- Job: rear wall of a flapping robot's gearbox. It also carries the keel from which the bird stands on its test stand.
- Datum: middle plane (x) and the line of the two crank axes (h), in mm.
- Crank bearings 12 x 21 x 5, flange 1.1 thick on the rear face: (±35, 0). The connecting rod alone puts up to 420 N on each, reversing at 5.5 Hz.
- Layshaft bearing 4 x 11 x 4, flange 1 thick on the front face: (21.3, -28.9).
- Two shoulder shafts, 9.96 diameter, end flush with the rear face: (±12, 63).
- Four spacers, 7 diameter, 27 long, M3 threads: (±22, 36) and (±22, -62). They hold the plates' facing sides 24 apart and must locate sideways.
- Keel, 12 wide, on the rear face, with M4 threads at (0, 17) and (0, -62).
- Tail boom, 10 diameter, passes at (0, 30) and is glued into the keel.
- Above h 65, stay within 46 of width.
- Greasy, open to air. Five a year.

The bearing seats must keep their places under a reversing load, and the plate flies, so it is milled from 7075 and anodised black. It is 3 mm thick, which equals the body of the layshaft bearing behind its flange.

The outline is a truss. A 10 mm bar runs from each crank seat to the shoulder shaft on its side. The rod's pull is nearly upright and the bar leans 20°, so it carries up to 420 / cos 20° = 447 N. It is weakest at the upper spacer, where it is 12 mm wide but holds the seat and the screw hole: 12 × 3 - 7.04 × 1.5 - 3.4 × 1.5 = 20.3 mm², which gives 22 MPa. Even a threefold peak at the hole, 66 MPa, is well under the 160 MPa or so that 7075-T6 bears in lasting reversal. A 12 mm bar joins the lower spacers to the lower keel screw. The lighter bars are 5 to 7 mm. Each bearing seat keeps a 3.5 mm rim. Inside corners have a 3.2 mm radius for the cutter.

Crank seats are 20.98 mm, 0.02 under the bearing, because the force reverses. The layshaft seat is only 0.01 under. The spacers enter 1.5 mm deep seats in the front face, so they locate the plate and the screws only clamp. All seats are cut from the front in one set-up, which keeps the gear centres true. The bearing seats are plugged while the plate is anodised, as a layer of 10 µm would narrow each by about 0.01 mm.

CAD program (FreeCAD, mm):

```python
"""Gear plate. x and y are the brief's x and h; z runs from the rear face (0) to the front face (3)."""

import FreeCAD as App
import Part
from FreeCAD import Vector
from math import acos, atan2, cos, degrees, dist, radians, sin

GLUE_PLAY = 0.1
RUN_PLAY = 0.04
CHAMFER = 0.3
M3_CLEAR = 3.4
M4_CLEAR = 4.5
FLANGE_T = 1
END_BEARING = (12, 21, 5, 23, 1.1)
LAY_BEARING = (4, 11, 4, 12.5, FLANGE_T)
BUSH = (10, 12, 9, 18, FLANGE_T)
SEAT_PRESS = 0.01
CRANK_SEAT_PRESS = 0.02
WHEEL = (2.5, 28, 0, 0.1)
CRANK_GEAR, LAY_PINION = (0.8, 70, -0.4, 0.06), (0.8, 10, 0.4, 0.04)
LAY_GEAR, MOTOR_PINION = (0.5, 84, -0.3, 0.05), (0.5, 14, 0.3, 0.03)
THICK = 3
SEAT_DEPTH = 1.5
WINDOW_R = 3.2
SPACER_D = 7
GEAR_SPACERS = [(22, 36), (-22, 36), (22, -62), (-22, -62)]
STRUT_W = 10
RIB_W = 5
SEAT_RIM = 3.5
BOLT_RIM = 5.5
CRANK_X = WHEEL[0] * WHEEL[1] / 2
PIVOT = (12, 63)
MOTOR_H = -41
BOOM = (10, 8)
BOOM_H = 30
KEEL_SCREWS = [(0, 17), (0, -62)]


def polar(origin, length, angle):
    return origin[0] + length * cos(radians(angle)), origin[1] + length * sin(radians(angle))


def bearing_to(a, b):
    return degrees(atan2(b[1] - a[1], b[0] - a[0]))


def knee(a, first, b, second, side):
    """The point that lies first from a and second from b."""
    span = dist(a, b)
    return polar(a, first, bearing_to(a, b) + side * degrees(acos((first**2 + span**2 - second**2) / (2 * first * span))))


def centres(a, b):
    return a[0] * (a[1] + b[1]) / 2


def both(points):
    return [*points, *[(-x, y) for x, y in reversed(points)]]


CRANKS, MOTOR = [(CRANK_X, 0), (-CRANK_X, 0)], (0, MOTOR_H)
LAY = knee(CRANKS[0], centres(CRANK_GEAR, LAY_PINION), MOTOR, centres(LAY_GEAR, MOTOR_PINION), 1)


def bar(a, b, width):
    """A bar of the plate's thickness from a to b."""
    box = Part.makeBox(dist(a, b), width, THICK, Vector(0, -width / 2, 0))
    box.rotate(Vector(0, 0, 0), Vector(0, 0, 1), bearing_to(a, b))
    box.translate(Vector(a[0], a[1], 0))
    return box


def disc(at, d):
    return Part.makeCylinder(d / 2, THICK, Vector(at[0], at[1], 0))


def eased(faces, radius):
    """The faces that a cutter can enter, with its radius in their corners."""
    result = []
    for face in faces:
        if 2 * face.Area / face.OuterWire.Length > 1.2 * radius:
            result += face.makeOffset2D(-radius).makeOffset2D(radius).Faces
    return result


def blended(face, radius):
    """The outline, with a cutter's radius in its inside corners."""
    return face.makeOffset2D(radius).makeOffset2D(-radius)


def mouths(seats, z, way=1):
    """Lead-ins of the seats (diameter, places) in a face that looks up (way 1) or down."""
    return [Part.makeCone(d / 2 + CHAMFER, d / 2, CHAMFER, Vector(x, y, z), Vector(0, 0, -way))
            for d, places in seats for x, y in places]


END_SEATS = [(END_BEARING[1] - CRANK_SEAT_PRESS, CRANKS)]
LAY_SEATS = [(LAY_BEARING[1] - SEAT_PRESS, [LAY])]
SHAFT_SEATS = [(BUSH[0], both([PIVOT]))]
BOOM_HOLE, SPACER_SEATS = (BOOM[0] + GLUE_PLAY, [(0, BOOM_H)]), [(SPACER_D + RUN_PLAY, GEAR_SPACERS)]
GEAR_HOLES = [(M3_CLEAR, GEAR_SPACERS), (M4_CLEAR, KEEL_SCREWS), BOOM_HOLE]


def rims(seats):
    return [disc(place, d + 2 * SEAT_RIM) for d, places in seats for place in places]


def gear_truss():
    """The outline of the truss and its cells, as faces at z = 0."""
    crank, upper, lower = CRANKS[0], GEAR_SPACERS[0], GEAR_SPACERS[2]
    bars = [(crank, PIVOT, STRUT_W), (crank, (0, 0), RIB_W), (upper, (0, BOOM_H), RIB_W + 2), (crank, LAY, RIB_W + 2), (LAY, lower, RIB_W), (lower, KEEL_SCREWS[1], STRUT_W + 2),
            ((0, PIVOT[1]), PIVOT, STRUT_W)]
    shapes = [bar((way * a[0], a[1]), (way * b[0], b[1]), width) for a, b, width in bars for way in (1, -1)]
    shapes += [*rims(END_SEATS + SHAFT_SEATS + LAY_SEATS + [BOOM_HOLE]), disc((-LAY[0], LAY[1]), STRUT_W), bar((0, 0), (0, BOOM_H), STRUT_W)]
    shapes += [disc(place, 2 * BOLT_RIM + 1) for place in GEAR_SPACERS + KEEL_SCREWS]
    truss = shapes[0].multiFuse(shapes[1:]).removeSplitter()
    rear = max([f for f in truss.Faces if abs(f.CenterOfMass.z) < 1e-5], key=lambda f: f.Area)
    wires = sorted(rear.Wires, key=lambda w: w.BoundBox.DiagonalLength, reverse=True)
    return Part.Face(wires[0]), [Part.Face(wire) for wire in wires[1:]]


# Carries the rear bearings, the tails of the shoulder shafts and the keel
outline, cells = gear_truss()
plate = blended(outline, WINDOW_R).extrude(Vector(0, 0, THICK))
plate = plate.cut([cell.extrude(Vector(0, 0, THICK)) for cell in eased(cells, WINDOW_R)])
for d, places in GEAR_HOLES + END_SEATS + LAY_SEATS + SHAFT_SEATS:
    plate = plate.cut([Part.makeCylinder(d / 2, THICK + 2, Vector(x, y, -1)) for x, y in places])
plate = plate.cut([Part.makeCylinder(SPACER_SEATS[0][0] / 2, SEAT_DEPTH + 1, Vector(x, y, THICK - SEAT_DEPTH))
                   for x, y in GEAR_SPACERS])
plate = plate.cut(mouths(LAY_SEATS + SHAFT_SEATS + SPACER_SEATS, THICK) + mouths(END_SEATS, 0, -1))

result = plate.removeSplitter()
Part.show(result)
```
